A prosthetic leg grips its foot by a small four-sided head, which this part provides. Heights are from the flat crown of the dome on which it stands.

- The leg's receiver fixes the head: 17 mm across at its widest, 11 mm high, flanks 15° from upright and widening upward, edges rounded to 1.5 mm.
- Four M8 set screws press on the flanks with about 10 kN each.
- The aluminium adapter below has a square socket, 14.00 ±0.01 mm wide with 2.05 mm corner radii and 14 mm deep. An M8 screw comes up through its floor and reaches 8.5 mm further.
- At toe-off the leg's moment is about 200 N·m, shared with the dome, for two million steps. Twist is 50 N·m.
- No play in tilt or twist.
- Sweat and salt water.
- Yearly need: 1,000.

The neck decides the material. The given flanks leave it only 12.7 mm across, and I estimate a stress swing of up to 420 MPa in its fillet. Ti-6Al-4V bears about 500 MPa for good and does not pit in salt. Grade 2 yields near 275 MPa, so the bar must be the alloy. The estimate needs a fatigue test.

The shank is 14.02 mm square, wider than the neck, and has no shoulder. The neck's 1.2 mm fillet runs out into the shank's flats just above the crown, so there is no sharp corner at the most loaded place. Its width is held to ±0.01 mm, and each shank is gauged and paired with a socket for 0.01 to 0.03 mm of press, so no pair has play. The square shape takes the twist. Corner radii of 2.2 mm stay clear of the socket's corners, and a 0.5 mm chamfer leads the shank in.

The M8 thread is 10.4 mm deep and ends 3.6 mm below the crown. The part is milled from bar, with each flank turned up level for finishing.

CAD program (CadQuery, mm):

```python
"""Pyramid. Solid male pyramid on a square shank that is wider than its neck, and has no shoulder. Its origin lies on the crown of the dome."""

from math import cos, radians, tan
import cadquery as cq

PYRAMID_W = 17
PYRAMID_H = 11
FLANK = 15  # degrees
PYRAMID_R = 1.5
NECK_R = 1.2  # one smooth groove from the flanks into the shank
SOCKET_W = 14  # square, so that it clocks the pyramid and takes the leg's twist
SOCKET_DEPTH = 14  # the shank seats on its floor
SHANK_PRESS = 0.02  # across the flats
SHANK_R = 2.2  # clear of the socket's corners, which retaining compound fills and seals
SHANK_LEAD = 0.5
M8 = 8
TAP_DRILL = {M8: 6.8}
SHANK_THREAD, SHANK_DRILL = 10.4, 12.3  # the drill's point ends 0.3 above the crown, 0.9 below the neck's narrowest place
SHANK_W = SOCKET_W + SHANK_PRESS
FAR = 250  # beyond every piece


def drill_point(d):
    return d / 2 / tan(radians(59))


def blind_hole(d, depth, drill_d, drilled):
    """The room of a hole that is drilled up along z, then tapped or reamed."""
    return (
        cq.Workplane("XZ")
        .polyline([
            (0, 0),
            (d / 2, 0),
            (d / 2, depth),
            (drill_d / 2, depth),
            (drill_d / 2, drilled),
            (0, drilled + drill_point(drill_d)),
        ])
        .close()
        .revolve(360, (0, 0, 0), (0, 1, 0))
    )


def pyramid_half(z):
    """Half the pyramid's width at a height above the crown, on its flanks."""
    flank = radians(FLANK)
    return PYRAMID_W / 2 - PYRAMID_R + PYRAMID_R / cos(flank) - (PYRAMID_H - PYRAMID_R - z) * tan(flank)


thread = blind_hole(M8, SHANK_THREAD, TAP_DRILL[M8], SHANK_DRILL)

# the neck's fillet runs out in the shank's flats, just above the crown
shank = (
    cq.Workplane("XY", origin=(0, 0, NECK_R))
    .rect(SHANK_W, SHANK_W)
    .extrude(-FAR)
    .edges("|Z")
    .fillet(SHANK_R)
)
around_shank = (
    cq.Workplane("XY", origin=(0, 0, NECK_R))
    .rect(FAR, FAR)
    .extrude(-FAR)
    .cut(shank)
)

pyramid = (
    cq.Workplane("XY")
    .rect(2 * pyramid_half(0), 2 * pyramid_half(0))
    .workplane(offset=PYRAMID_H)
    .rect(2 * pyramid_half(PYRAMID_H), 2 * pyramid_half(PYRAMID_H))
    .loft()
    .edges()
    .filter(lambda edge: edge.Center().z > NECK_R)
    .fillet(PYRAMID_R)
    .union(cq.Workplane("XY").rect(PYRAMID_W, PYRAMID_W).extrude(-SOCKET_DEPTH))
    .edges(
        cq.selectors.BoxSelector(
            (-SHANK_W / 2, -SHANK_W / 2, -0.1),
            (SHANK_W / 2, SHANK_W / 2, 0.1),
            boundingbox=True,
        )
    )
    .fillet(NECK_R)
    .cut(around_shank)
    .faces("<Z")
    .edges()
    .chamfer(SHANK_LEAD)
    .cut(thread.translate((0, 0, -SOCKET_DEPTH)))
)

result = pyramid
```
